The hollow foot of a robot arm is open below, so that a hand can reach the wiring. This part closes it. Heights are measured upward from the floor plane.

- The opening is 200 mm across. Round it, a flat recess 238 mm in diameter is 7 mm deep.
- The recess has six M4 threads, 10 mm deep, on a 218 mm circle, the first at 30°.
- A rubber gasket of 1 mm sheet, 236 mm outside and 200 mm inside, lies in the recess and should be squeezed to 0.8 mm.
- Nothing may reach below the floor plane, since the foot stands flat on a steel frame.
- Dust and coolant splash must stay out. The only load is the gasket's pressure.
- The closure comes off for service.
- Quantity: 500 a year.

A flat disc does this job, and laser cutting makes it in one step without a tool. It is hidden under the foot, so zinc-plated DC01 is enough and costs less than stainless sheet.

The disc is 236 mm across, which leaves 1 mm all round in the recess. Six 4.5 mm holes take M4 button-head screws.

Height is the limit. Gasket 0.8, sheet 2.28 and head 2.2 mm add up to 5.3 mm of the 7 mm, so the heads stay 1.7 mm above the floor. An M4 × 10 screw still has 6.9 mm in the thread.

The weak point is stiffness. The screws stand 109 mm apart, and the gasket is squeezed less midway between them. A splash test has to show whether that is enough.

The part in CadQuery (millimetres):

```python
"""Bottom plate. Z points up; z = 0 is the plate's underside, 3.92 mm above the floor plane."""

import cadquery as cq

CLEARANCE = {2.5: 2.7, 3: 3.4, 4: 4.5, 5: 5.5, 6: 6.6, 8: 9, 10: 11}

BOTTOM_PLATE = 236
BOLT_CIRCLE = 218
BOLT_COUNT = 6
BOLT_SIZE = 4
SHEET = 2.28

# The screws straddle the X axis.
result = (
    cq.Workplane("XY")
    .circle(BOTTOM_PLATE / 2)
    .extrude(SHEET)
    .faces(">Z")
    .workplane(origin=(0, 0, SHEET))
    .polarArray(BOLT_CIRCLE / 2, 180 / BOLT_COUNT, 360, BOLT_COUNT)
    .hole(CLEARANCE[BOLT_SIZE])
)
```
